The nose of a wheelbarrow's tray overhangs the frame. A prop on the right-hand side holds its lip up from the frame rail.

- Datum: the plane of the rail's outer flank, level with the rail's underside, 131 mm along the rail from the middle of the frame's nose loop. The rail is 38 mm high, its flank is upright and flat over the middle 18 mm, and the prop is welded against it.
- The upper neighbour is the tray's lip, rolled to a round edge 13 mm across. Its centre is 392 mm above the datum, 39 mm forward and 11 mm outwards, and it runs mainly across the barrow there. The prop stands under it and is welded.
- Load: about 600 N along the prop while material slides over the nose.
- It gets wet, and any hollow must drain.
- 20,000 a year for this side.

The two ends meet very different neighbours: an upright flank below and a round edge across the barrow above. I use 22 x 1.5 mm S235 tube and press both ends shut.

The foot's flat is 24 mm long and pressed flush with one side of the tube, so it lies on the rail while the tube stands beside it. The head's flat is 8 mm long and turned 98° from the foot's, so its width of about 34 mm runs roughly along the lip.

The joints are 394 mm apart. Taking off the lip's 6.5 mm radius and a little for the head's edge leaves a length of 387.5 mm. At 600 N the round tube sees about 6 MPa of plain compression. The foot's flat is worse off: its middle lies 9.5 mm from the tube's axis, so it takes up to 600 x 9.5 = 5700 N mm of bending. On its section of 34 x 3 mm (51 mm³) that is about 110 MPa, or about 120 MPa with the compression, half of S235's yield of 235 MPa. A 3 mm hole just above the foot's flat drains it. The piece is powder coated.

CAD program (CadQuery, mm):

```python
"""Right strut. The foot lies on the rail, the head stands under the lip; side is 1 for the right one, -1 for the left.

The origin is on the tube's axis at the foot's tip, 11 mm outwards from the rail's flank; x runs up the tube, and y toward the rail.
"""

from math import atan2, cos, pi, sin, sqrt
import cadquery as cq

OVAL_H = 38
OVAL_W = 20
NOSE_Y, NOSE_Z, TILT = -260, 218, 9  # middle of the nose loop; slope of the rails
RAIL_X = 78
SHEET = 1.5
MOUTH_Z, MOUTH = 619, (262, -170, 688, 256, 118)
LIP_W = 20
SKIRT = 0.5
NOSE_BAR_D = 10
CURL_R = NOSE_BAR_D / 2 + SHEET
TUBE_D = 22
TUBE_WALL = 1.5
BUTT_FLAT, FOOT_FLAT, TAPER = 8, 24, 1.2  # flattened tube ends, and their run-out in diameters
WEEP_D, WEEP_AT = 3, 5  # the hole that drains the tube, and its height above the foot's flat
STRUT_U, STRUT_TWIST = 131, 8  # from the nose loop, along the rails; how far the head's flat is turned to follow the lip
RAILS = cq.Location((0, NOSE_Y, NOSE_Z), (1, 0, 0), TILT)  # the rail lies along its y
STRUT_X = RAIL_X + OVAL_W / 2 + TUBE_D / 2
STRUT_FOOT = cq.Vector((RAILS * cq.Location((STRUT_X, STRUT_U, -OVAL_H / 2))).toTuple()[0])
NOSE = cq.Vector(MOUTH[0] - MOUTH[3], MOUTH[1] + MOUTH[3], MOUTH_Z - CURL_R - SKIRT)  # centre of the nose's right half
NOSE_BAR_R = MOUTH[3] + LIP_W - CURL_R
STRUT_WAY = cq.Vector(STRUT_X, NOSE.y - sqrt(NOSE_BAR_R**2 - (STRUT_X - NOSE.x) ** 2), NOSE.z) - STRUT_FOOT
STRUT_L = STRUT_WAY.Length - CURL_R - 0.27  # the head's edge touches first
STRUT_WEEP = (FOOT_FLAT + WEEP_AT, (TUBE_D / 2 - TUBE_WALL) * (1 - WEEP_AT / (TAPER * TUBE_D)), 0)  # in the rear edge of the run-out


def run_out(shut, full, y, wide, thick, radius):
    """A ruled solid from an upright slot at x = shut, set off by y, to a circle at x = full."""
    r, s = thick / 2, (wide - thick) / 2
    corners = [(r, 0), (r, s), (-r, s), (-r, -s), (r, -s), (r, 0)]
    p = [cq.Vector(shut, y + u, v) for u, v in corners]
    slot = [
        cq.Edge.makeLine(p[0], p[1]),
        cq.Edge.makeThreePointArc(p[1], cq.Vector(shut, y, s + r), p[2]),
        cq.Edge.makeLine(p[2], p[3]),
        cq.Edge.makeThreePointArc(p[3], cq.Vector(shut, y, -s - r), p[4]),
        cq.Edge.makeLine(p[4], p[5]),
    ]

    def rim(angle):
        return cq.Vector(full, radius * cos(angle), radius * sin(angle))

    # the circle is parted in the directions of the slot's corners
    a = atan2(s, r)
    angles = [0, a, pi - a, pi + a, 2 * pi - a, 2 * pi]
    circle = [
        cq.Edge.makeThreePointArc(rim(a0), rim((a0 + a1) / 2), rim(a1))
        for a0, a1 in zip(angles, angles[1:])
    ]

    faces = [cq.Face.makeRuledSurface(e0, e1) for e0, e1 in zip(slot, circle)]
    faces += [cq.Face.makeFromWires(cq.Wire.assembleEdges(edges)) for edges in (slot, circle)]
    return cq.Workplane(obj=cq.Solid.makeSolid(cq.Shell.makeShell(faces)))


def flat_end(d, length, flush=False):
    """A tube's end pressed shut: the tip at the origin, the tube along +x, the flat thin in y."""
    thick, wide = 2 * TUBE_WALL, pi * (d - TUBE_WALL) / 2 + TUBE_WALL
    y = (d - thick) / 2 * flush
    full = length + TAPER * d
    flat = cq.Workplane("YZ", origin=(0, y, 0)).slot2D(wide, thick, 90).extrude(length)
    # the bore closes to a slit
    bore = run_out(length, full, y, wide - thick, 0.1, d / 2 - TUBE_WALL)
    return run_out(length, full, y, wide, thick, d / 2).union(flat).cut(bore)


side = 1
d = TUBE_D
length = STRUT_L
foot = FOOT_FLAT
flush = True
twist = side * (90 + STRUT_TWIST)

start, end = foot + TAPER * d, length - BUTT_FLAT - TAPER * d
head = (
    flat_end(d, BUTT_FLAT)
    .rotate((0, 0, 0), (0, 1, 0), 180)
    .rotate((0, 0, 0), (1, 0, 0), twist)
    .translate((length, 0, 0))
)
weep = cq.Workplane("XY", origin=STRUT_WEEP).circle(WEEP_D / 2).extrude(-side * d)
tube = (
    cq.Workplane("YZ", origin=(start, 0, 0))
    .circle(d / 2)
    .circle(d / 2 - TUBE_WALL)
    .extrude(end - start)
    .union(flat_end(d, foot, flush))
    .union(head)
    .cut(weep)
)

result = tube
```
